- A round disc on each side of a toy robot's head, 200,000 a year. It stands a few millimetres proud and should look like a piece of equipment.
- The head is made of a front and a back shell. Where they meet, they leave a 23.7 mm round opening, half in each.
- Datum: the head's middle plane. The outside of the head lies at about 19 mm. Inside, a rib in the back shell ends at 13.2 mm, and the shell's inner wall begins at about 16.5 mm in front of the opening and at about 15.5 mm behind it.
- A child will pull at it. It must not come out while the head is closed.
- The plant should be able to drop it in without tools.

The opening is split between two shells, so the ear can be trapped as they close and needs neither screw nor glue.

I make it a hollow cup in ABS, 23.5 mm across and 10 mm deep, with walls of about 1.5 mm. Its base sits 13.5 mm from the middle plane, just outside the rib, so its face stands out at 23.5 mm, some 4 mm proud of the head.

Two tabs at the base, 7 mm wide and 1.2 mm thick, reach 1.45 mm past the cup to front and back. They lie behind the shells' walls and hold against a pull. A push needs more than the rear rib, which backs only the rear of the rim, 10.25 mm behind the ear's middle. With nothing behind the front, a push on the middle tips the ear into the head and levers the rear tab's tip, 2.95 mm further back, against the wall with 3.5 times the force. At 40 MPa in the ABS the tab bears about 46 N there, so a push of 13 N overloads it. The rear rib is also upright and takes the push on its flat side: 7.8 mm high and 1.5 mm thick at its root, some 4.75 mm behind the rim's inner edge, it bears only about 25 N.

So I ask the designers of both shells for a level rib, 1.2 mm thick, that reaches across the head to 13.2 mm on either side. It starts 9 mm from the ear's middle and runs to the shell's front or back wall. In the front shell it lies 1.5 to 2.7 mm above the ear's middle, between the visor and the screw bosses; in the back shell it lies level with the middle and joins the upright rib. The ear then rests at front and back on a rib's edge, with 2.95 mm of its base on 1.2 mm of rib, which bears about 140 N at 40 MPa. Its flat base is drawn to suit, 0.3 mm off both ribs. Neither shell has its level rib yet, so a push is not yet held: both must get theirs before the ear is made. The model below holds only the ear and lacks these ribs. Only friction keeps the ear from turning.

The rim is bevelled. A 0.9 mm dish with a raised bar gives the face its technical look, and the bar stays below the rim. Everything releases along one axis, so the mould needs no slides.

CAD program (CadQuery, mm):

```python
"""Ear. A cup whose flange is trapped inside the head; z runs outward from the flange."""

import math
import cadquery as cq


def turned(*levels):
    """A round body about the z axis, through levels of (z, diameter)."""
    profile = [(0, levels[0][0]), *((d / 2, w) for w, d in levels), (0, levels[-1][0])]
    return cq.Workplane("XZ").polyline(profile).close().revolve(360, (0, 0, 0), (0, 1, 0))


ear_d = 23.5
ear_x = 23.5
ear_flange = 13.5  # the base, 0.3 off the ribs that both shells need against a push

h = ear_x - ear_flange
cup = (
    turned((0, ear_d), (h - 2.4, ear_d - 0.2), (h, ear_d - 5), (h, 15.5), (h - 0.9, 14))
    .union(cq.Workplane("XY").box(26.4, 7, 1.2, centered=(True, True, False)))
    .cut(turned((0, ear_d - 3), (h - 3.6, ear_d - 3.2), (h - 2.3, ear_d - 6)))
    .union(
        cq.Workplane("XY", origin=(0, 0, h - 1))
        .rect(3.2, 12)
        .extrude(0.8, taper=math.degrees(math.atan2(0.4, 0.8)))
    )
)

result = cup
```
